Two of these connect thigh and shin at the front of a prosthetic knee, one on each side; that makes 600 a year.

Take the upper pivot's centre on the link's inner face as datum. The lower pivot is 53 mm away. At each pivot an axle ends in a square, 8.03 mm across flats with 2.5 mm corner radii, which reaches 4.5 mm past the inner face. It has an M5 thread in its end, for a button-head screw 10 mm long. Both links must turn as one with their axles, without play.

The pair carries 3.3 kN of compression under the toe load and 0.9 kN of tension under the heel load, at every step, and 11 kN of compression once. Outward there is 13 mm of room, screw heads included, before trousers catch. The links are in plain view and meet rain and sweat.

A flat bar with two seats does this job, so it is laser cut from 6 mm 304 stainless sheet, the seats are milled, and it is polished.

The seats are 8.00 mm square and 4.5 mm deep. The axle's 8.03 mm square is drawn in by its screw with 0.03 mm of press, so there is no play to wear. Corner radii of 2.5 mm let a 5 mm cutter mill them. A floor of 1.5 mm stays under the screw head, with a 5.5 mm hole.

The link is 17 mm wide with round ends. Its weakest section, through a seat, keeps about 57 mm²: 1.65 kN per link gives 29 MPa, and 5.5 kN gives 97 MPa, well below yield. The outer edge is rounded 1.5 mm, so that it does not catch cloth. With 6 mm of link and 2.75 mm of screw head, it stands out 8.75 mm.

The model, in FreeCAD:

```python
"""Side link."""

import FreeCAD as App
import Part
from FreeCAD import Vector

SIDE_LINK_L = 53
SIDE_LINK_W = 17
SIDE_LINK_T = 6
SIDE_LINK_EDGE = 1.5
SQUARE_AF = 8
SQUARE_R = 2.5
SIDE_LINK_SEAT = 4.5
LINK_SCREW = 5

ENDS = [(0, 0), (0, -SIDE_LINK_L)]

r = SIDE_LINK_W / 2
outline = Part.Wire([
    Part.Arc(Vector(r, 0, 0), Vector(0, r, 0), Vector(-r, 0, 0)).toShape(),
    Part.LineSegment(Vector(-r, 0, 0), Vector(-r, -SIDE_LINK_L, 0)).toShape(),
    Part.Arc(
        Vector(-r, -SIDE_LINK_L, 0),
        Vector(0, -SIDE_LINK_L - r, 0),
        Vector(r, -SIDE_LINK_L, 0),
    ).toShape(),
    Part.LineSegment(Vector(r, -SIDE_LINK_L, 0), Vector(r, 0, 0)).toShape(),
])
result = Part.Face(outline).extrude(Vector(0, 0, SIDE_LINK_T))
top_edges = [
    e for e in result.Edges
    if all(abs(v.Z - SIDE_LINK_T) < 1e-4 for v in e.Vertexes)
]
result = result.makeFillet(SIDE_LINK_EDGE, top_edges)

for x, y in ENDS:
    square = Part.makeBox(
        SQUARE_AF, SQUARE_AF, SIDE_LINK_SEAT,
        Vector(x - SQUARE_AF / 2, y - SQUARE_AF / 2, 0),
    )
    upright = [e for e in square.Edges if e.BoundBox.ZLength > 1]
    result = result.cut(square.makeFillet(SQUARE_R, upright))
    result = result.cut(
        Part.makeCylinder((LINK_SCREW + 0.5) / 2, SIDE_LINK_T, Vector(x, y, 0))
    )

Part.show(result)
```
